- Carries and drives the toothed wheels of a case conveyor. One shaft each is needed at the head, the tail and an intermediate drive; 75 a year.
- Positions from the drive end: hollow gear shaft, bore 30, over the first 105 mm, its key centred at 50 (at the tail, a second bearing instead); outer faces of the side plates at 105 and 845; an insert bearing, bore 30, reaches 40 mm beyond the second.
- Head and tail have wheels centred at 160 and 790, the intermediate drive has pulleys at 225 and 725. All have bore 30 and take parallel keys 8 x 7 x 32. Head and tail also carry free wheels on sleeves, bore 30, at 180 to 256 and 694 to 770.
- Wheels slide on from the ends and are held by set screws.
- Peak torque 170 N·m, 100 rpm, indoors.
- The belts pull the head's shaft toward the tail, at peak with 890 N each at 160, 195, 755 and 790 and 1780 N each at 225 and 725; tensioned so as not to slacken at that, they pull as hard in steady running.
- We have no grinder.

The three places differ only in where the hubs sit, so I make one shaft with every keyway: at 50, 160, 225, 725 and 790 mm. Two or more stay empty at each place, but there is one part to stock.

It is 890 long, which passes right through the insert bearing. C45 bright bar of 30 mm fits the bores as drawn. At 100 rpm insert bearings accept that, so nothing needs grinding.

Taking only the 26 mm left under a keyway, 170 N·m gives 16T/πd³ = 49 MPa, which is low for C45. The gear's key stands 3 mm out of the shaft, so it presses on 24 x 3 mm of flank with 11.3 kN, or 157 MPa at peak, still well under yield.

The belts load the head's shaft harder than the torque does. Between the middle of the gear and the insert bearing, their peak pulls make about 470 N·m at the keyway at 225, or 32M/πd³ = 272 MPa on 26 mm. With the torsion that is 285 MPa, and drawn C45 yields at 400 or so. So a single peak does no harm. But the belts' tension stays on in steady running, and the bending reverses at every turn: 177 MPa on the full 30 mm, which the keyway's corners about double to 355, against some 250 that C45 endures. So as drawn, the head's shaft will crack in time.

It must be 40 thick between the side plates, with wheels, pulleys and sleeves bored to 40 and keys 12 x 8. That brings the bending down to 75 MPa, or 150 at the keyway. The ends are turned to 30 for gear and bearings; at the plates only some 140 N·m is left, or 52 MPa, which a shoulder about doubles to 105.

The bar is sawn and both ends are linished to a 0.4 mm lead-in, so that hubs start easily. The keyways are milled 4 deep, all along one line. Oil keeps rust off.

The part in CadQuery (millimetres):

```python
"""Head shaft."""

import cadquery as cq

LANE_HALF = 370
SHAFT_D = 30
SHAFT_KEY = 8
SHAFT_CHAMFER = 0.4
TRACK = 315
LINK_TRACK = 250
SHAFT_OUT = 105
GEAR_KEY = 50


def plain_shaft(d, length):
    """Both sawn ends are linished to a lead-in."""
    return cq.Workplane("XY").circle(d / 2).extrude(length).edges("%CIRCLE").chamfer(SHAFT_CHAMFER)


def keyed_shaft(length, keys):
    """Bright bar h9, which insert bearings take to 950 rpm; this shaft turns at 100."""
    seats = (
        cq.Workplane("YZ", origin=(SHAFT_D / 2 - 4, 0, 0))
        .pushPoints([(0, z) for z in keys])
        .slot2D(32, SHAFT_KEY, 90)
        .extrude(5)
    )
    return plain_shaft(SHAFT_D, length).cut(seats)


result = keyed_shaft(2 * LANE_HALF + SHAFT_OUT + 45, (GEAR_KEY, *[LANE_HALF + SHAFT_OUT + x for x in (-TRACK, -LINK_TRACK, LINK_TRACK, TRACK)]))  # it also serves as the link shaft and the tail shaft
```
